The front of an underwater gripper needs a piece that carries two jaws, each 12 mm thick and turning on a 4 mm pin 20 mm to either side of the axis, with a rounded heel that reaches 5 mm behind the pin; in use a jaw pushes its pin aft with 680 N, or pulls it forward with up to 800 N. Counting aft from the pins, a sliding block 28 mm wide and 19 mm high stops against this piece at 13 mm, moves 8 mm forward from there and must not turn under 1.4 N m, and the drive's nose ends at 20 mm in a face 42 mm across with six M3 threads on a 33 mm circle, at 50°, 90° and 130° from the port side and opposite. The block's 10 mm rod runs through the middle in a bush 12 mm across and 7 mm long, with an 18 x 1 mm flange on the nose's side. It works in salt water; 30 are needed a year.

Jaw pins, rod guide and the stop against turning all depend on one another's position, so I mill them in one piece of 6061 and anodise it.

The base is 42 mm across, 51 mm at the lugs, and 7 mm thick, as deep as the space between nose and block. The bush is pressed in from behind, and its flange lies in a recess where the nose traps it.

Two lugs stand forward, 28.2 mm apart. With 0.1 mm of play a side, they let the block slide and keep it from turning.

A slot 12.3 mm wide splits each lug for its jaw. It ends 7 mm behind the pins, which leaves room for the jaw's rounded heel. That leaves two cheeks of 3.35 mm. Across the pin's hole they keep 2 x 3.35 x 7.3 = 49 mm², so an 800 N pull makes 16 MPa. The pin bears on them with 800 / (2 x 3.35 x 4) = 30 MPa. Both pivot holes are drilled in line in a jig.

CAD program (CadQuery, mm):

```python
"""Gripper head."""

import math
import cadquery as cq

CLEAR = {2: 2.4, 2.5: 2.9, 3: 3.4, 4: 4.5, 5: 5.5, 6: 6.6}
SIDES = (1, -1)  # port, starboard
HEAD_D = 42
HEAD_FACE = -13
HEAD_T = 7
NOSE_FACE = HEAD_FACE - HEAD_T
PIVOT_X = 20
JAW_T = 12
JAW_PLAY = 0.15
LUG_HALF = 9.5
LUG_R = 5.5
CROSSHEAD_HALF = 14
HEAD_PCD, HEAD_ANGLES = 33, (50, 90, 130, 230, 270, 310)


def polar(radius, angle):
    return radius * math.cos(math.radians(angle)), radius * math.sin(math.radians(angle))


HEAD_SCREWS = [polar(HEAD_PCD / 2, a) for a in HEAD_ANGLES]
LUG_PLAY, LUG_EDGE_R, HEAD_FORK, HEAD_BUSH, PIVOT_BORE = 0.1, 5, -LUG_R - 1.5, (12, 18, 1), 4.1  # the bush's body, flange and flange's thickness
HEAD_PIVOTS = [(s * PIVOT_X, 0) for s in SIDES]

inner, outer = CROSSHEAD_HALF + LUG_PLAY, PIVOT_X + LUG_R

nose = cq.Workplane("XY", origin=(0, 0, NOSE_FACE))
head = (
    nose.circle(HEAD_D / 2).extrude(HEAD_T)
    .union(nose.rect(2 * outer, 2 * LUG_HALF).extrude(HEAD_T))
    .edges("|Z")
    .edges(cq.selectors.BoxSelector((-PIVOT_X, -LUG_HALF - 1, NOSE_FACE), (PIVOT_X, LUG_HALF + 1, HEAD_FACE)))
    .fillet(4.5)
)

lug = (
    cq.Workplane("XY")
    .box(outer - inner, 2 * LUG_HALF, LUG_R - HEAD_FACE, centered=(False, True, False))
    .edges("|Y and >Z")
    .fillet(LUG_EDGE_R)
    .translate((inner, 0, HEAD_FACE))
)
head = head.union(lug).union(lug.mirror("YZ"))

fork = cq.Workplane("XY", origin=(0, 0, HEAD_FORK)).box(
    4 * PIVOT_X, JAW_T + 2 * JAW_PLAY, 20, centered=(True, True, False)
)
pivots = cq.Workplane("XZ").pushPoints(HEAD_PIVOTS).circle(PIVOT_BORE / 2).extrude(LUG_HALF, both=True)
head = head.cut(fork).cut(pivots)

head = (
    head.copyWorkplane(cq.Workplane("XY", origin=(0, 0, HEAD_FACE)))
    .pushPoints(HEAD_SCREWS)
    .hole(CLEAR[3], HEAD_T)
)

# seat of the guide bush
head = (
    head.faces("<Z")
    .workplane(origin=(0, 0, NOSE_FACE))
    .cboreHole(HEAD_BUSH[0], HEAD_BUSH[1] + 0.4, HEAD_BUSH[2], HEAD_T)
)

result = head
```
